The rotating top of a drone's outrunner motor carries the magnets and drives the propeller. Heights run from the upper face of the top bearing.

- Shaft: 12 mm. The bell also rests on the bearing's inner ring, through a 23 mm opening that ends at +2.
- Magnet ring: steel, 98 mm outside and 94.8 inside, from −19 to +3. The magnets inside it end at +0.8.
- Fixed coils reach +3 between radii of 30 and 43 mm.
- The propeller hub sits at +12, on four M4 screws at a radius of 14 mm. Two of its bosses, 13 mm across and 34 mm from the axis, hang down to +9.
- Peak torque 7.6 N m, thrust 185 N, up to 4,300 rpm.
- The coils must be cooled in a slow hover. Air can enter through the motor's base.
- Outdoors, with dust and mist.
- 33,600 a year.

Only 6 mm lies between coils and propeller bosses, and the bell has to move air within it. So the bell is its own fan: a 2 mm disc with 18 radial vanes below it, 2.2 mm high, which clear the coils by 0.8 mm. Each vane ends in a post about 6 mm wide. Air leaves between the posts, through windows 3 mm high above the magnet ring.

The ring is glued on these posts. At 7.6 N m the joint carries 160 N over some 170 mm², about 1 MPa.

In the middle a hub 12 mm long is pressed on the shaft and stands on the bearing. A thick pad around it holds the M4 threads.

Die casting in A380 forms vanes and posts in one shot. The ring's seat, the hub's foot and the shaft's bore are then turned in one chucking, since any error between them is imbalance. Tumbling breaks the cut edges before paint.

The model, in CadQuery:

```python
"""Motor bell. The upper face of the top bearing lies at z = 66, and the propeller is up."""

import math
import cadquery as cq

WING_Z = (16, 20)
POD_Z = (WING_Z[1], 42)
MOTOR_D = 98
RING_Z = (47, 69)
RING_WALL = 1.6
BELL_Z = 74
PAD_Z = 78
VANES, VANE_T, VANE_FROM, VANE_H, VANE_POST, BELL_T = 18, 1.8, 24, 2.2, 6, 2  # the bell is a fan: it draws air up past the windings, and throws it out between the posts under its rim
STATOR_Z = (48, 67)
SHAFT_D = 12
BEARING_W = 8
BEARING_GAP = 8
POSTS = 14


def tan(degrees):
    return math.tan(math.radians(degrees))


def slab(x0, x1, width, z0, z1, draft):
    """The rectangle at z0, carried to z1; it narrows by the draft."""
    by = abs(z1 - z0) * tan(draft)
    return (
        cq.Workplane("XY", origin=((x0 + x1) / 2, 0, z0))
        .rect(x1 - x0, width)
        .workplane(offset=z1 - z0)
        .rect(x1 - x0 - 2 * by, width - 2 * by)
        .loft(ruled=True)
    )


def turned(profile):
    """(radius, height) points, revolved about the motor's axis."""
    return cq.Workplane("XZ").polyline(profile).close().revolve(360, (0, 0, 0), (0, 1, 0))


BEARING_Z = (POD_Z[1], POD_Z[1] + BEARING_W + BEARING_GAP)
BEARING_TOP = BEARING_Z[1] + BEARING_W
HUB_BOLTS = [(POSTS, 0), (0, POSTS), (-POSTS, 0), (0, -POSTS)]
BELL_FLOOR = BELL_Z - BELL_T
BELL_SPIGOT, BELL_BORE = MOTOR_D / 2 - RING_WALL - 0.02, SHAFT_D / 2 - 0.015  # radii: glued, pressed

r, lip, bore, foot = MOTOR_D / 2, RING_Z[1], BELL_BORE, STATOR_Z[1]
edge = [(r, BELL_Z - 0.8), (r, BELL_FLOOR)]
rim = [(r, lip), (BELL_SPIGOT, lip), (BELL_SPIGOT, foot + 0.3), (BELL_SPIGOT - 0.3, foot)]
hub = [(8.3, BEARING_TOP), (bore, BEARING_TOP), (bore, PAD_Z)]

# it ends in a post, on which the magnet ring is glued
vane = (
    turned([edge[-1], *rim, (BELL_SPIGOT - 2, foot), (BELL_SPIGOT - 2.4, BELL_FLOOR)])
    .intersect(slab(0, MOTOR_D, VANE_POST, BELL_FLOOR, foot - 1, 3))
    .union(slab(VANE_FROM, BELL_SPIGOT - 1, VANE_T, BELL_FLOOR, BELL_FLOOR - VANE_H, 4))
)

bell = turned([(20, PAD_Z), (21, BELL_Z), (r - 0.8, BELL_Z), *edge, (8.7, BELL_FLOOR), *hub])
for i in range(VANES):
    bell = bell.union(vane.rotate((0, 0, 0), (0, 0, 1), (i + 0.5) * 360 / VANES))

# M4 threads, through the pad
bell = bell.faces(">Z").workplane(origin=(0, 0, PAD_Z)).pushPoints(HUB_BOLTS).hole(4)

result = bell
```
